Close the gap between a cut-off work glove and the forearm, 200 times a year. Datum is the wrist axis. The glove ends 12 mm toward the fingers, where it is 87 × 41 mm outside, in 1 mm cloth. The wrist measures 74 × 50 mm over your part. At rest the hand hangs 22° toward the palm and 13° toward the little finger, and is rolled 15° about the forearm, thumb edge toward the back; from there it lifts through 92° and must not be held back. On the inner wrist sits a hard lock on a foam sole 34 mm wide, from 3 to 53 mm up the forearm. It is pulled down by a strap, which is sewn to your part, and it shouldn't rub on bare skin. Expect sweat. The free edge will be bound with tape.

Stretch decides this one. Lifting the hand through 92°, or 1.6 rad, lengthens the palm side by about 1.6 × 25 = 40 mm. The cuff has roughly 57 mm there at rest, so it must give 70%. The lock lies over all but 10 mm or so of that, so most of the stretch has to slide out from under its foam. That calls for a stretch knit, 1 mm thick, and for a trial on a wrist. The strap's stitches stay on the back of the wrist, clear of the cloth that has to slide.

The tube is heat-set on a last of the relaxed wrist, bent as the hand hangs, so it lies without folds when nothing is being lifted. At the hand end a 6 mm lap goes inside the glove for the seam.

The free edge is cut square to the hand, 41.5 mm behind the wrist axis. With the hand hanging, that cut runs further up the inner side of the forearm, to about 54 mm, and so puts cloth under nearly all of the foam sole. That is sure only while the hand hangs. As it lifts, nothing but the lock's pressure keeps the edge there; if the cloth slides instead of stretching, the edge creeps up to 40 mm toward the hand and leaves the rear of the foam on bare skin. Watch the edge in the trial, and cut the cuff longer by whatever it creeps. Raising CUFF_END alone adds only about 3 mm on the inner side, because the model's tube stops 57 mm up the forearm; add sections beyond that, measured on the arm, which widens there.

The model, in build123d:

```python
"""Cuff. Stretch cloth, which gives as the wrist lifts.
The origin is on the wrist axis and the axes are the hand's: x points to the elbow, y to the thumb and z out of the palm."""

import math
from collections import namedtuple
from build123d import *

WRIST_FLEXION, WRIST_DEVIATION, HAND_ROLL = 22, 13, 15  # as worn
CLOTH = 1.0  # thickness, of the glove's cloth and of the cuff's
HAND_ROWS = [
    (-12, -43, 44, -21, 20, 2.6),
    (-24, -47, 45, -19, 19.5, 3.0),
    (-36, -50, 46, -17, 18.5, 3.4),
    (-48, -52.5, 42, -16, 17, 3.8),
    (-60, -57, 37, -15, 15, 4.0),
    (-72, -63, 34, -13.5, 13, 4.2),
    (-84, -63, 34, -12, 12, 4.4),
    (-96, -63, 33.5, -10.5, 11, 4.6),
    (-108, -63, 30, -10, 10, 4.8),
    (-114, -63, 29, -10, 10, 4.8),
]
CUFF_SEAM = HAND_ROWS[0][0]
WRIST_HALF_WIDTH, WRIST_HALF_DEPTH, WRIST_FULLNESS = 37, 25, 2.1
CUFF_END = 41.5
CUFF_LAP = 6  # its seam allowance, inside the glove


def wrist_turn(share=1.0):
    return Rot(0, 0, WRIST_DEVIATION * share) * Rot(-HAND_ROLL * share, 0, 0) * Rot(0, WRIST_FLEXION * share, 0)


def spot(frame, x=0.0, y=0.0, z=0.0):
    return (frame * Pos(x, y, z)).position


Section = namedtuple("Section", "place half up down fullness")


def rim_point(section, angle, depth=0.0):
    """A point of a section, angle degrees round from its thumb side, depth under its surface."""
    c, s = math.cos(math.radians(angle)), math.sin(math.radians(angle))
    r = (abs(c) ** section.fullness + abs(s) ** section.fullness) ** (-1 / section.fullness)
    return spot(section.place, 0, (section.half - depth) * r * c, ((section.up if s > 0 else section.down) - depth) * r * s)


def ring(section, depth=0.0):
    return Wire([Edge.make_spline([rim_point(section, 275 + 10 * k, depth) for k in range(36)], periodic=True, parameters=list(range(37)))])


def form(sections, depth=0.0):
    """The solid through the sections, depth under their surface."""
    return Solid.make_loft([ring(s, depth) for s in sections])


def between(rows, x):
    """The row at x, on smooth curves that pass through the given rows and never overshoot them."""
    rates = [[(q - p) / (b[0] - a[0]) for p, q in zip(a, b)] for a, b in zip(rows, rows[1:])]
    slopes = [rates[0], *([2 * p * q / (p + q) if p * q > 0 else 0 for p, q in zip(a, b)] for a, b in zip(rates, rates[1:])), rates[-1]]
    k = next(k for k in range(len(rates)) if x >= rows[k + 1][0])
    h = rows[k + 1][0] - rows[k][0]
    t = (x - rows[k][0]) / h
    return [(1 + 2 * t) * (1 - t) ** 2 * a + t * t * (3 - 2 * t) * b + h * t * (1 - t) * ((1 - t) * p - t * q)
            for a, b, p, q in zip(rows[k], rows[k + 1], slopes[k], slopes[k + 1])]


def hand_section(x, hollow=0.0):
    _, y0, y1, z0, z1, fullness = between(HAND_ROWS, x)
    return Section(Pos(x, (y0 + y1) / 2, 0), (y1 - y0) / 2, z1 - hollow, -z0, fullness)


def shrunk(section, depth):
    return section._replace(half=section.half - depth, up=section.up - depth, down=section.down - depth)


def wrist_section(x, frame=Pos()):
    return Section(frame * Pos(x, 0, 0), WRIST_HALF_WIDTH, WRIST_HALF_DEPTH, WRIST_HALF_DEPTH, WRIST_FULLNESS)


def cuff_sections():
    """From the heel of the hand round the bent wrist, in the hand's frame."""
    arm = wrist_turn().inverse()
    lap = [shrunk(hand_section(CUFF_SEAM - k * CUFF_LAP), CLOTH) for k in (2, 1, 0)]
    bend = Section(arm * wrist_turn(0.55) * Pos(1, -1, 0), 40, 22, 22.5, 2.35)
    slim = Section(arm * wrist_turn(0.1) * Pos(13, -1.5, 0), 36.5, 24.3, 24.5, WRIST_FULLNESS)
    return [*lap, bend, slim, *(wrist_section(x, arm) for x in (24, 35, 46, 57))]


def pocket(x0, x1, ys, width, z0, z1):
    """Equal boxes, one at each of ys."""
    return [Solid.make_box(x1 - x0, width, z1 - z0, Plane((x0, y - width / 2, z0))) for y in ys]


start = CUFF_SEAM - CUFF_LAP
depth = 0
thick = CLOTH

with BuildPart() as part:
    add(form(cuff_sections(), depth))
    add(form(cuff_sections(), depth + thick), mode=Mode.SUBTRACT)
    add(pocket(start, CUFF_END, [0], 200, -100, 100), mode=Mode.INTERSECT)

result = part.part
```
